Design the stiff shaft of a toy dart. A soft tip, 9 mm in diameter and 10 mm long, is moulded over its front 6 mm afterwards and must never come off.

- The shaft passes a slot of 3.0 × 6.4 mm in the gun's muzzle.
- It is pushed in tail first against a spring plunger, and is held there against 6 N.
- What holds it is a trigger tooth, 18 mm ahead of the plunger's face. The tooth reaches down to 1.6 mm above the centreline and must be lifted by the shaft as it goes in. Along the shaft it is 1.5 mm long at its tip, and 2.5 mm at 3 mm above the centreline. The trigger pivots 16.4 mm behind the tooth and 10.2 mm above the centreline.
- With its tip, the dart must not fit the small-parts cylinder of EN 71-1, 31.7 mm across and 57.1 mm deep.
- About 1.4 g with the tip; 20,000 a year.

A flat blade suits the slot: 2.6 × 6 mm leaves 0.2 mm all round. The cylinder's diagonal is 65.3 mm, so the blade is 62 mm long and the finished dart 66 mm.

The tail has a ramp, 1.6 mm high over 3.2 mm, that lifts the tooth. The tooth then drops into a notch 1.6 mm deep. The notch's rear face is undercut by 25 degrees, which sets it square to the line from tooth to pivot. The 6 N therefore pulls through the pivot and does not throw the trigger open. The tooth bears on 1.4 × 2.6 mm, under 2 MPa.

ABS is stiff enough and light: the blade weighs 62 × 6 × 2.6 mm × 1.05 = 1.0 g. It is injection moulded flat. A 2.4 mm hole near the front lets the soft plastic flow through and help to lock the tip, which also hides the gate mark. The hole alone does not hold the tip: its plug would shear at two faces of 4.5 mm² each, and the 90 N pull of EN 71-1 puts 10 MPa on them, more than a soft TPE bears. The tip must therefore be a TPE grade that bonds to ABS. Over the 94 mm² of blade surface along the pull, the bond then carries 1 MPa at most. The first mouldings must pass the 90 N pull before the dart is released.

The part in build123d (millimetres):

```python
"""Dart. A flat blade with a ramp that lifts the trigger's tooth, the notch that it drops into, and a hole that keys the tip"""

import math
from collections import namedtuple
from build123d import *

ROOF = 1.2
LEAD_IN = 0.3
RUNNING = 0.2
Spring = namedtuple("Spring", "wire outer coils free fitted")
PISTON_LONG = 4
SPRING_FLOOR = 2
CANNON_SPRING = Spring(0.6, 7.6, 14, 36, 14)
NOTCH_AT, NOTCH_LONG, CATCH, HOOK = 34, 3, 1.4, 25  # the notch is undercut, so that the dart pulls along the line to the trigger's axle
DART_LONG, BLADE = 66, (2.6, 6)  # too long for the small-parts cylinder of EN 71-1
TIP_LONG = 10
TIP_GRIP = 6


def marked(part, studs=(), seats=(), pin=None, holes=(), axle=None, crosses=(), barbed=False):
    """Notes where an element grips others: studs in seats, a pin's length in holes, an axle's length in cross holes."""
    part.studs, part.seats = list(studs), list(seats)
    part.shanks = [(sort, span, barbed) for sort, span in (("pin", pin), ("axle", axle)) if span]
    part.bores = [("pin", p) for p in holes] + [("axle", p) for p in crosses]
    return part


def polygon_plan(*points):
    with BuildSketch() as plan:
        with BuildLine():
            Polyline(*points, close=True)
        make_face()
    return plan.sketch


PISTON_AT = CANNON_SPRING.fitted - SPRING_FLOOR
DART_AT = PISTON_AT + PISTON_LONG


def undercut(deep):
    return deep * math.tan(math.radians(HOOK))


(thick, high), long, notch, deep = BLADE, DART_LONG - TIP_LONG + TIP_GRIP, NOTCH_AT - DART_AT, CATCH + RUNNING
edge = high / 2
ramp = [(-edge, LEAD_IN), (LEAD_IN - edge, 0), (edge - deep, 0), (edge, 2 * deep)]
hook = [(edge, notch), (edge - deep, notch - undercut(deep)), (edge - deep, notch + NOTCH_LONG), (edge, notch + NOTCH_LONG + deep)]
with BuildPart() as part:
    extrude(Plane.YZ * polygon_plan(*ramp, *hook, (edge, long), (-edge, long)), thick / 2, both=True)
    with Locations((0, 0, long - TIP_GRIP / 2)):
        Cylinder(ROOF, thick, rotation=(0, 90, 0), mode=Mode.SUBTRACT)

result = marked(part.part)
```
